This plate ties a robot arm to a kiosk counter. Datum: the arm's base axis at counter level, y to the rear.

- Counter frame: four M10 threads on a 160 mm square about the axis.
- Arm's foot: 149 mm across, flange 11 mm thick, held by M8 x 20 screws on a 132 mm circle at 45° pitch, none at the rear. Two 6 mm dowels on that circle, at 22.5° and 202.5° from x, set its heading.
- Supply cable: rises through the counter behind the foot.
- A hand must reach up into the foot during assembly.
- Sheet cover: its rear skirts end at y = 148, with M3 threads at x = ±113, 5 mm up. It slides off forward; its rear opening, 206 mm wide and 32 mm high, passes over plate and foot.

Peak tilting moment is 160 N m, indoors, with occasional spills. We need 300 a year.

The load is small: 160 N m across the 160 mm square is 500 N on each frame bolt. Thread length sets the thickness instead. An M8 x 20 screw through the 11 mm foot leaves 9 mm, so 10 mm S235 takes it in a plain tapped hole, without nuts under the counter.

The outline is laser cut, then drilled, tapped, and reamed for the dowels in a jig. The body is 200 mm wide, to pass the cover's 206 mm opening. Behind the skirts it widens to 246 mm, and these two ears take the cover's screws edgewise, with 3.1 mm of steel above and below each 3.8 mm hole.

An 80 mm eye under the foot admits a hand, and a 120 x 50 mm window behind it lets the supply cable up. Zinc plating protects the cut edges from spills.

The model, in OpenSCAD:

```openscad
// Mounting plate.

$fn = 96;

FOOT_PCD = 132;
FOOT_PIN = 6;
FOOT_PIN_ANGLE = 22.5;
FOOT_SCREW = 8;
FOOT_ANGLES = [for (a = [0:45:315]) if (a != 90) a];
PLINTH_BACK = 148;
MOUNT_W = 200;
MOUNT_T = 10;
MOUNT_BOLTS = 160;
MOUNT_SCREWS = 226;
MOUNT_EAR = 10;
MOUNT_WINDOW = [120, 50];
MOUNT_EYE = 80;
M3_CLEAR = 3.4;
MOUNT_BACK = PLINTH_BACK + MOUNT_EAR;
eps = 0.01;

// Rounded rectangle, centred in x, with its back edge on y = 0
module rounded_rectangle(size, r) {
    translate([-size[0] / 2 + r, -size[1] + r])
        offset(r = r)
            square([size[0] - 2 * r, size[1] - 2 * r]);
}

module mount_blank() {
    difference() {
        translate([0, MOUNT_BACK]) {
            rounded_rectangle([MOUNT_W, MOUNT_W / 2 + MOUNT_BACK], 5);
            rounded_rectangle([MOUNT_SCREWS + 2 * MOUNT_EAR, MOUNT_EAR], 2);  // ears behind the cover's rear skirts
        }
        translate([0, PLINTH_BACK - MOUNT_EAR])  // the supply cable comes up through the counter
            rounded_rectangle(MOUNT_WINDOW, 10);
        circle(d = MOUNT_EYE, $fn = 192);  // a hand reaches up into the foot here
        for (x = [-1, 1], y = [-1, 1])  // M10 into the kiosk's frame
            translate([x, y] * MOUNT_BOLTS / 2)
                circle(r = 5.5);
    }
}

module foot_hole(angle, d) {
    rotate([0, 0, angle])
        translate([FOOT_PCD / 2, 0, -eps])
            cylinder(d = d, h = MOUNT_T + 2 * eps);
}

difference() {
    linear_extrude(MOUNT_T)
        mount_blank();

    for (a = FOOT_ANGLES)
        foot_hole(a, FOOT_SCREW);

    for (side = [1, -1])
        translate([side * MOUNT_SCREWS / 2, MOUNT_BACK + eps, MOUNT_T / 2])
            rotate([90, 0, 0])
                cylinder(d = M3_CLEAR + 0.4, h = MOUNT_EAR + 2 * eps);

    for (a = [0, 180])
        foot_hole(FOOT_PIN_ANGLE + a, FOOT_PIN);
}
```
